This housing carries a robot's arm shaft and its gearmotor. Datum: shaft axis and gearhead face, mm.

Gearhead: pilot 28 × 2, four M3 on a 48 circle. Its shaft is keyed rigidly into the arm shaft. On that shaft: a 6002 bearing (32 outside) from 3 to 12, an encoder ring of 32 diameter centred at 20, a stop peg at 29 with 12 mm rubber, reaching radius 28, and a 6003 bearing (35 outside) from 38 to 48. A 2 mm plate on the outer face keeps that bearing in, with four M3 screws 54 across, at 8 below and 16 above the axis. The encoder's reader stands 22 below the axis, with M3 holes 24 apart.

The peg points up when the arm is lifted 36°. Travel is −20° to +90°, with stops 3 to 5° beyond. The beam's top is 30 below the axis, with 5.5 holes 52 across and at 6 and 42 along. The body shell begins at 54.

A pulled hand puts 55 N m across the axis. 200 a year.

Since the gearhead's shaft is keyed rigidly to the arm's, its pilot and both bearing seats must share one axis. I mill the housing from a 6061-T6 block, 64 × 54 × 48 mm, and bore all three diameters, 28, 32 and 35 mm, in one set-up.

With bearing centres 35.5 mm apart, 55 N m gives 1.5 kN at each. Two solid walls take that, 13 and 12 mm thick. Between them a 23 mm bay, open above and at both sides, gives room for the encoder and the swinging peg. Its floor lies 22 mm below the axis, where the reader sits.

The M5 threads for the beam, 12 mm deep, go up into the walls, because the floor is only 8 mm thick. Holes for two 6 mm dowels lie at a radius of 24 mm, 81° either side of upright. There the rubber lands at −23° and +95°. Access holes of 6 mm through the outer wall let a key reach the gearhead screws.

The part in CadQuery (millimetres):

```python
"""Shoulder housing. The origin is on the shaft axis at the gearhead face; z runs outward along the shaft, and y is up."""

import math
import cadquery as cq

PITCH = {3: 0.5, 4: 0.7, 5: 0.8, 6: 1, 8: 1.25, 10: 1.5}  # ISO metric coarse
CLEAR = {3: 3.4, 4: 4.5, 5: 5.5, 6: 6.6, 8: 9, 10: 10.5}
LEAD_IN = 0.5
PRESS = 0.02
BEAM_Z = 1129
BEAM_T = 6
BEAM_TOP = BEAM_Z + BEAM_T
SHOULDER_Z, SHOULDER_RANGE, OVERRUN = 1165, (-20, 90), 3
GEAR_PILOT = 28
GEAR_PCD = 48
HOUSING_X = 106
HOUSING_L = 48
HOUSING_W = 64
HOUSING_TOP = 24
HOUSING_PITCH = (52, 36)
RETAINER_PITCH = (54, 24)
BAY, BAY_FLOOR, ACCESS_D = (13, 36), 22, 6  # the open bay between the housing's two walls
B6002 = (15, 32, 9)
B6003 = (17, 35, 10)
SHAFT_X = 109
FLANGE_SCREWS = 5
BUFFER_D = 12
STOP_PEG_D, STOP_PEG_R = 6, 24
ENCODER_X = 126
READER_PITCH = 24


def tap(body, plane, pitch, d, depth):
    """Blind threads in a 2 x 2 grid, with the core hole three pitches deeper."""
    core = round(d - PITCH[d] + 0.01, 1)
    body = body.copyWorkplane(plane).rarray(*pitch, 2, 2).hole(d, depth)
    return body.copyWorkplane(plane).rarray(*pitch, 2, 2).hole(core, depth + 3 * PITCH[d])


AXIS_HEIGHT = SHOULDER_Z - BEAM_TOP
PEG_LEAN = 180 / FLANGE_SCREWS  # the peg stands between two flange screws, so that one shaft suits both arms; it is upright at this lift
STOP_TURN = PEG_LEAN - SHOULDER_RANGE[0] + OVERRUN + math.degrees(math.asin((STOP_PEG_D + BUFFER_D) / 2 / STOP_PEG_R))
INNER_SEAT, OUTER_SEAT, LIP_D = SHAFT_X - HOUSING_X - 0.5, HOUSING_L - B6003[2], B6002[1] + 0.5  # the outer bearing locates, the tail bearing floats
HOUSING_BORE = ((GEAR_PILOT + 2 * LEAD_IN, 0), (GEAR_PILOT, LEAD_IN), (GEAR_PILOT, INNER_SEAT), (B6002[1], INNER_SEAT), (B6002[1], BAY[0]), (LIP_D, BAY[0]),
                (LIP_D, OUTER_SEAT), (B6003[1], OUTER_SEAT), (B6003[1], HOUSING_L - LEAD_IN), (B6003[1] + 2 * LEAD_IN, HOUSING_L))

bore = (
    cq.Workplane("XZ")
    .polyline([(d / 2, z) for d, z in HOUSING_BORE] + [(0, HOUSING_L), (0, 0)])
    .close()
    .revolve(360, (0, 0), (0, 1))
)
bay = cq.Workplane("XY", origin=(0, -BAY_FLOOR, BAY[0])).box(
    HOUSING_W, BAY_FLOOR + HOUSING_TOP, BAY[1] - BAY[0], centered=(True, False, False)
)

outer_face = cq.Workplane("XY", origin=(0, 0, HOUSING_L))
inner_wall = cq.Workplane("XY", origin=(0, 0, BAY[0]))
reader_floor = cq.Workplane("ZX", origin=(0, -BAY_FLOOR, ENCODER_X - HOUSING_X))
retainer_face = cq.Workplane("XY", origin=(0, 4, HOUSING_L))
foot_face = cq.Workplane("XZ", origin=(0, -AXIS_HEIGHT, HOUSING_L / 2))

housing = (
    cq.Workplane("XY", origin=(0, -AXIS_HEIGHT, 0))
    .box(HOUSING_W, AXIS_HEIGHT + HOUSING_TOP, HOUSING_L, centered=(True, False, False))
    .edges("|Z and >Y")
    .fillet(6)
    .cut(bore)
    .cut(bay)
)
housing = (
    housing.copyWorkplane(outer_face)
    .polarArray(STOP_PEG_R, 90 - STOP_TURN, 2 * STOP_TURN, 2)
    .hole(STOP_PEG_D - PRESS, HOUSING_L)
)
housing = housing.copyWorkplane(outer_face).polarArray(GEAR_PCD / 2, 45, 360, 4).hole(ACCESS_D, HOUSING_L - BAY[1])
housing = housing.copyWorkplane(inner_wall).polarArray(GEAR_PCD / 2, 45, 360, 4).hole(CLEAR[3], BAY[0])
housing = housing.copyWorkplane(reader_floor).rarray(1, READER_PITCH, 1, 2).hole(3, AXIS_HEIGHT - BAY_FLOOR)
housing = tap(housing, retainer_face, RETAINER_PITCH, 3, 8)
housing = tap(housing, foot_face, HOUSING_PITCH, 5, 12)

result = housing
```
